Design the support that carries a feeder's control box behind the edge of the machine's table. It is fixed inside a channel, 52 mm wide, whose floor and rear end are the datum. Two M4 threads lie 17 mm forward of that end, 15 mm either side of the centre, with an M6 table screw between them. The table ends 3 mm behind the channel. The box is 60 mm wide, and its flat underside slopes down and rearward at 45 degrees from a line 3 mm behind and 3 mm above the datum. Its four 2.9 mm tapping screws come from below, 28 and 90 mm down the slope, 13 mm either side of the centre. A hand may press 150 N squarely on the box, 99 mm down the slope, and nothing may stay bent. Yearly need: 1,000, in a dry room.

The hand decides the material. At the bend the moment is 150 × 99 = 14,850 N·mm. On a section 50.5 wide and 3.04 thick that makes 190 MPa. S355 carries it with a margin, while 5052 aluminium would be at its yield. The blank is laser-cut, bent once with a 4 mm inside radius, and zinc-plated.

The level tongue is 26 mm long and 50.5 wide, so it lies in the channel with 0.75 mm of play at each side. It has two 4.5 mm holes and a 6.6 mm hole between them, so the table screw clamps the tongue too.

The sloping leg is 100 mm long and supports the box over its whole width. It widens to 60 mm only 6 mm past the bend line, clear of the bend and of the channel's walls. The step has 2.5 mm radii. Four 3.4 mm holes take the box's screws.

The model, in CadQuery:

```python
"""Tail. The level tongue lies on the housing's floor; the sloping leg carries the control box."""

from math import cos, radians, sin, tan
import cadquery as cq

SHEET = 3.04
M3_CLEAR = 3.4
M4_CLEAR = 4.5
M6_CLEAR = 6.6
HOUSING_W = 60
END_W = 50.5
FOOT_L = 26
BEND_R = 4
FOOT_ROW = 17
FOOT_SCREWS = [(FOOT_ROW, y) for y in (-15, 15)]
TAIL_ANGLE, TAIL_L, TAIL_KNEE, TAIL_NECK, NECK_R, BOX_DOWN = 45, 100, 3, 6, 2.5, 48
BOX_SCREWS = [(x, y) for x in (-42, 20) for y in (-13, 13)]
SLOPE = cq.Plane(
    origin=(-TAIL_KNEE, 0, SHEET),
    xDir=(cos(radians(TAIL_ANGLE)), 0, sin(radians(TAIL_ANGLE))),
    normal=(-sin(radians(TAIL_ANGLE)), 0, cos(radians(TAIL_ANGLE))),
)

knee, ham = (-TAIL_KNEE, SHEET), (SHEET * tan(radians(TAIL_ANGLE / 2)) - TAIL_KNEE, 0)
tip = [SLOPE.toWorldCoords((-TAIL_L, 0, z)) for z in (0, -SHEET)]

tail = (
    cq.Workplane("XZ")
    .polyline([ham, (FOOT_L, 0), (FOOT_L, SHEET), knee, *[(p.x, p.z) for p in tip]])
    .close()
    .extrude(HOUSING_W / 2, both=True)
    .edges(cq.selectors.NearestToPointSelector((ham[0], 0, ham[1])))
    .fillet(BEND_R)
    .edges(cq.selectors.NearestToPointSelector((knee[0], 0, knee[1])))
    .fillet(BEND_R + SHEET)
)

neck = (
    cq.Workplane("XY")
    .center(TAIL_L / 2 - TAIL_NECK, 0)
    .rarray(1, 2 * END_W, 1, 2)
    .rect(TAIL_L, END_W)
    .extrude(TAIL_L, both=True)
    .edges("|Z")
    .fillet(NECK_R)
    .rotate((0, 0, 0), (0, 1, 0), -TAIL_ANGLE)
    .translate((-TAIL_KNEE, 0, SHEET))
)
tail = tail.cut(neck)

floor = cq.Workplane("XY", origin=(0, 0, SHEET))
tail = tail.copyWorkplane(floor).pushPoints(FOOT_SCREWS).hole(M4_CLEAR)
tail = tail.copyWorkplane(floor).pushPoints([(FOOT_ROW, 0)]).hole(M6_CLEAR)
tail = (
    tail.copyWorkplane(cq.Workplane(SLOPE))
    .center(-BOX_DOWN, 0)
    .pushPoints(BOX_SCREWS)
    .hole(M3_CLEAR, 2 * SHEET)
)

result = tail
```
